The timer panel of a pancake press needs a bright trim that frames its keys, display and two lamps, and guides the keys. Datum: panel centre, z outward from the panel's face, in mm.

The wall has a recess 60.4×31.4, R1.5, 1.7 deep, with a 58×28.4 opening behind it. A printed film 0.5 thick covers the recess, its outer face at z 0, and is cut out round the trim.

Two keys sit at x -22.3, y ±7.5. Together their shoulders fill an oval 10.5 wide, and their flanges, 12.3 wide, rest at z -3.5; they need 0.4 of play outward. The display, 20.2×16, is centred at y -0.8, behind a 28×26 smoked window glued to the trim's back. The 3 mm lamps are at (19.7, ±7.2).

Expect greasy fingers, wiping and mild warmth. 60,000 a year.

ABS is the usual choice for bright plating, and the panel is only mildly warm. The part is injection-moulded in black and chromed, with bores and glued faces masked.

It is a 60×31 mm plate, 1.2 mm thick, that lies under the film. Only its rims come through: one oval round both keys, one round the window and a ring round each lamp. Each is 1 mm wide and stands 0.4 mm above the film, so it also guards the film's cut edges when the panel is wiped.

Behind the plate, the oval carries on as a guide to z -3.1. That stops the keys' flanges after 0.4 mm and leaves about 0.25 mm of play at each side of their shoulders. The bores have 0.6° of draft.

The window's opening is 23×20 mm, smaller than the smoked pane, which leaves a border for the glue.

CAD program (CadQuery, mm):

```python
"""Bezel. A plate behind the fascia, whose bright rims stand through it."""

import cadquery as cq

FILM = 0.5
BEZEL_L = 60
BEZEL_H = 31
BEZEL_T = 1.2
TRIM = 1
TRIM_H = 0.4
PANEL_R = 1.5
KEY_X = -22.3
KEY_Y = 7.5
OVAL_W = 13
WINDOW_L, WINDOW_H, WINDOW_R = 25, 22, 2
KEY_PLAY = 0.4
KEY_SEAT = -3.5
LAMPS, LAMP_RING = [(19.7, 7.2), (19.7, -7.2)], 5.3


def trim(offset=0):
    """The outlines of the key oval, the window and the lamp rings."""
    return (
        cq.Sketch()
        .rect(WINDOW_L + 2 * offset, WINDOW_H + 2 * offset)
        .vertices()
        .fillet(WINDOW_R + offset)
        .reset()
        .push([(KEY_X, 0)])
        .slot(2 * KEY_Y, OVAL_W + 2 * offset, angle=90)
        .reset()
        .push(LAMPS)
        .circle(LAMP_RING / 2 + offset)
        .reset()
    )


plate = (
    cq.Workplane("XY", origin=(0, 0, -FILM))
    .rect(BEZEL_L, BEZEL_H)
    .extrude(-BEZEL_T)
    .edges("|Z")
    .fillet(PANEL_R)
)
rims = (
    cq.Workplane("XY", origin=(0, 0, -FILM))
    .placeSketch(trim())
    .extrude(FILM + TRIM_H)
)
# guide of the keys
guide = (
    cq.Workplane("XY", origin=(0, 0, -FILM - BEZEL_T))
    .center(KEY_X, 0)
    .slot2D(2 * KEY_Y + OVAL_W, OVAL_W, 90)
    .extrude(KEY_SEAT + KEY_PLAY + FILM + BEZEL_T)
)
openings = (
    cq.Workplane("XY", origin=(0, 0, KEY_SEAT))
    .placeSketch(trim(-TRIM))
    .extrude(1 - KEY_SEAT, taper=0.6)
)

result = plate.union(rims).union(guide).cut(openings)
```
